Four corner posts hang a battery and payload tray under a drone. Design one post that fits all corners.

Datum: the post's axis where it meets the body plate's underside; depths are downward. An M5 screw comes down through the plate on the axis. A rail's end butts on the post's inner end face and is held by an M4 screw running lengthwise, 130 mm down and 2 mm inboard. The rail's end is 10 mm short of the tray's end, and the post fills that length. A side sheet lies against the outboard face, 9 mm from the axis, with M3 screws 75 and 109 mm down. The tray floor's edge is 9.3 mm inboard.

In the mount's proof test each post carries 84 N downward, battery included. Stay within 165 mm of the plate, and within 20 mm outboard below the side sheet, which ends 121 mm down. It flies in rain. 600 a year.

84 N is little for any metal post, so the joints set its size. I mill it from 6061-T6 flat bar at least 26 mm wide, to leave metal for a heel. The post is 10 mm thick to fill the space at the rail's end and, but for the heel, 18 mm wide, which brings its faces to the side sheet and leaves 0.3 mm to the floor. It is 153 mm long.

The M5 thread in the top is 12.5 mm deep. The rail's screw passes a 4.5 mm hole straight through the thickness. The side sheet's two M3 threads are 8 mm deep in the outboard face.

At the bottom a heel stands out 8 mm, from 125 to 146 mm down, clear below the side sheet. Its inner corners have a 3.2 mm radius, which an ordinary end mill leaves. The M5 and M3 threads lie on the middle of the thickness and the rail's hole runs right through it, so the post can be turned round to serve any corner.

The part in build123d (millimetres):

```python
"""Tray post."""

from build123d import *

PITCH = {3: 0.5, 4: 0.7, 5: 0.8, 6: 1, 6.35: 0.7, 8: 1, 20: 1.5}
CLEAR = {3: 3.4, 4: 4.5, 5: 5.5}
LOWER_Z = 422  # underside of the lower plate
POST_X, POST_W, POST_T, POST_LOW = 98, 18, 10, 269
HEEL_W, HEEL_Z, POST_THREADS = 8, (276, 297), (12.5, 8)
RAIL_SCREW = (96, 292)
SIDE_Z = 330
SIDE_SCREW_Z = 17
HANG = (Align.CENTER, Align.CENTER, Align.MAX)


def drill(d, depth):
    """A hole down from each current location."""
    Cylinder(d / 2, depth, align=HANG, mode=Mode.SUBTRACT)


def tap(d, depth):
    """A blind thread down from each current location, drilled three pitches deeper."""
    drill(d, depth)
    drill(d - PITCH[d], depth + 3 * PITCH[d])


def facing(at, direction):
    return Location(Plane(at, z_dir=direction))


def post_outline():
    """Lies flat: x outward from the post's axis, y up from the ground under the standing drone. The body plate's underside, the brief's datum, is at y = LOWER_Z."""
    with BuildSketch() as outline:
        with Locations((0, POST_LOW)):
            Rectangle(POST_W, LOWER_Z - POST_LOW, align=(Align.CENTER, Align.MIN))
        with Locations((0, HEEL_Z[0])):
            Rectangle(POST_W / 2 + HEEL_W, HEEL_Z[1] - HEEL_Z[0], align=(Align.MIN, Align.MIN))
        fillet([v for v in outline.vertices() if abs(v.X - POST_W / 2) < 0.1 and POST_LOW < v.Y < LOWER_Z], 3.2)
        fillet([v for v in outline.vertices() if v.X > POST_W / 2 + HEEL_W - 0.1 or v.Y < POST_LOW + 0.1], 1.5)
    return outline.sketch


with BuildPart() as post:
    extrude(post_outline(), POST_T / 2, both=True)
    with Locations((RAIL_SCREW[0] - POST_X, RAIL_SCREW[1])):
        Hole(CLEAR[4] / 2)
    with Locations(facing((0, LOWER_Z, 0), (0, 1, 0))):
        tap(5, POST_THREADS[0])
    with Locations(*[facing((POST_W / 2, SIDE_Z + s * SIDE_SCREW_Z, 0), (1, 0, 0)) for s in (1, -1)]):
        tap(3, POST_THREADS[1])

result = post.part
```
